Cutters and levers must not reach the padlock on our outdoor anti-theft cage. This part encloses it and also carries it.

Datum: the underside's middle, at the front face; x right, y back, z up. The padlock is 60 mm across and 24 thick. It lies flat against the inside of the front, with its axis at x 3, z 59. An 18 mm boss round the keyway stands 1 mm proud of its face, and the key goes in from the front. Behind it come a clamping plate and screw heads, 11 mm deep together, reaching up to z 105. The back is welded to a flat plate at y 45, and other plates close it. A seat for the padlock, 69 mm wide, is welded inside.

A pull of 1,000 N may act on the front. Rainwater must run out. We build 3,000 a year.

Padlock, clamping plate and screw heads stack to 35 mm. A box 45 mm deep outside, in 4 mm sheet, holds them with 6 mm to spare. It is 78 mm wide and 110 high.

One laser-cut blank of S355MC folds into front, sides, floor and roof, all with a 4 mm inside radius. The sides go first, then the floor and roof close over their edges. Those flaps are 74 mm wide and cover half of each side's thickness, which leaves a step for the weld. Four welded seams make the box stiff.

The folds need 8 mm reliefs where they meet at the front corners. The lower two stay open as drains, also for the plating bath.

The key opening is 27 mm across, centred at x 3, z 61. It clears the boss by at least 2.5 mm, while the front still covers most of the padlock. Zinc plating comes after welding.

The model, in FreeCAD:

```python
"""Shroud. Origin under the middle of the front. Its four seams are welded; the lower corner reliefs stay open to drain."""

import FreeCAD as App
import Part
from FreeCAD import Vector

SHEET = 4
SEAM_GAP = 0.5  # between plates that are welded
SHROUD_W, SHROUD_D, SHROUD_H = 78, 45, 110
FLAP_W = 74  # roof and floor lap half of each side's edge
KEY_HOLE, KEY_Z = 27, 61
KEY_X = 3

bend = 2 * SHEET
wall_z = SHEET + SEAM_GAP
wall_h = SHROUD_H / 2 - wall_z


def rounded_block(width, front_y, radius):
    block = Part.makeBox(width, SHROUD_D, wall_h, Vector(-width / 2, front_y, wall_z))
    front_uprights = [
        e
        for e in block.Edges
        if all(abs(v.Y - front_y) < 1e-6 for v in e.Vertexes)
        and abs(e.Vertexes[0].Z - e.Vertexes[1].Z) > 1e-6
    ]
    return block.makeFillet(radius, front_uprights)


# front and sides
inside = rounded_block(SHROUD_W - 2 * SHEET, SHEET, SHEET)
shroud = rounded_block(SHROUD_W, 0, bend).cut(inside)

# corner reliefs
front_edge = Part.makeBox(SHROUD_W, bend, bend, Vector(-SHROUD_W / 2, 0, 0))
shroud = shroud.cut(front_edge)

# the floor's bend
bend_w = SHROUD_W - 2 * bend
bend_start = Vector(-bend_w / 2, bend, bend)
floor_bend = (
    Part.makeCylinder(bend, bend_w, bend_start, Vector(1, 0, 0))
    .cut(Part.makeCylinder(SHEET, bend_w, bend_start, Vector(1, 0, 0)))
    .common(front_edge)
)

# floor
floor = Part.makeBox(FLAP_W, SHROUD_D - bend, SHEET, Vector(-FLAP_W / 2, bend, 0))
shroud = shroud.multiFuse([floor_bend, floor])

# the upper half, with the roof
upper = shroud.mirror(Vector(0, 0, SHROUD_H / 2), Vector(0, 0, 1))
shroud = shroud.fuse(upper).removeSplitter()

key_hole = Part.makeCylinder(KEY_HOLE / 2, SHEET, Vector(KEY_X, 0, KEY_Z), Vector(0, 1, 0))

result = shroud.cut(key_hole)
Part.show(result)
```
